- Purpose: hold five of the ten screws that pull a bonnet onto the open end of a flat, welded vacuum housing.
- Datum: housing mid-plane and centreline, at the mouth. The wall's outer face is 14 mm from the mid-plane and 142 mm wide.
- M8 screws arrive 21.5 mm from the mid-plane, at 0, ±48 and ±64 mm from the centreline. They reach 8 mm past the mouth's face and pull with up to 12.5 kN each.
- A 4 mm dowel, 24 mm from the mid-plane and 24 mm above the centreline, locates the bonnet.
- The bonnet covers 35 mm from the mid-plane.
- The mouth's face is finished flat together with the ends of the housing walls.
- Outside the vacuum; baked at 200 °C, and at up to 250 °C with the valve open; 1,000 a year.

Because the housing wall runs through to the mouth, this part needs no vacuum seam of its own. It can be a plain bar welded on the outside, in 304 like the wall.

The bar is 142 mm long and reaches from 14 to 34 mm from the mid-plane, just inside the bonnet's edge. That leaves 3.5 mm of metal between each M8 hole and the wall.

It is laser-cut from 12 mm plate. Welding pulls it out of flat, so 0.4 mm is ground off together with the wall ends, which leaves 11.6 mm. The screws grip 8 mm of that, one full diameter. The holes are drilled and tapped after welding, straight through, which suits a part outside the vacuum.

The dowel hole is 3.98 mm, a press fit. The two outer corners are bevelled 2 mm.

The model, in FreeCAD:

```python
"""Body flange. x counts from the mid-plane, y up from the centreline; z = 0 is the back, and the mouth's face is z = 11.6."""

import FreeCAD as App
import Part
from FreeCAD import Vector

MOUTH_X = 233.5
SEAT_Y = 11
WALL = 3
WALL_Y = SEAT_Y + WALL
CROSS_W = 142
CROSS_BEVEL = 2
RIB_Y = 34
PLATE_T = 12
MOUTH_STOCK = 0.4  # ground off walls, rails and flanges together, after welding
FLANGE_X = MOUTH_X + MOUTH_STOCK - PLATE_T
BONNET_SCREWS = [(y, z) for y in (-21.5, 21.5) for z in (-64, -48, 0, 48, 64)]
DOWEL_HOLE = 3.98
DOWELS = [(-24, 24), (24, -30)]


def bar_outline(side):
    """A bar across the front (-1) or rear (1) wall."""
    half = CROSS_W / 2
    points = [
        (WALL_Y, -half),
        (RIB_Y - CROSS_BEVEL, -half),
        (RIB_Y, -half + CROSS_BEVEL),
        (RIB_Y, half - CROSS_BEVEL),
        (RIB_Y - CROSS_BEVEL, half),
        (WALL_Y, half),
        (WALL_Y, -half),
    ]
    return Part.Face(Part.makePolygon([Vector(side * x, y, 0) for x, y in points]))


side = -1

thickness = MOUTH_X - FLANGE_X
bar = bar_outline(side).extrude(Vector(0, 0, thickness))
holes = []
for d, places in ((8, BONNET_SCREWS), (DOWEL_HOLE, DOWELS)):
    for y, z in places:
        if y * side > 0:
            holes.append(Part.makeCylinder(d / 2, thickness + 2, Vector(y, z, -1)))

result = bar.cut(holes)
Part.show(result)
```
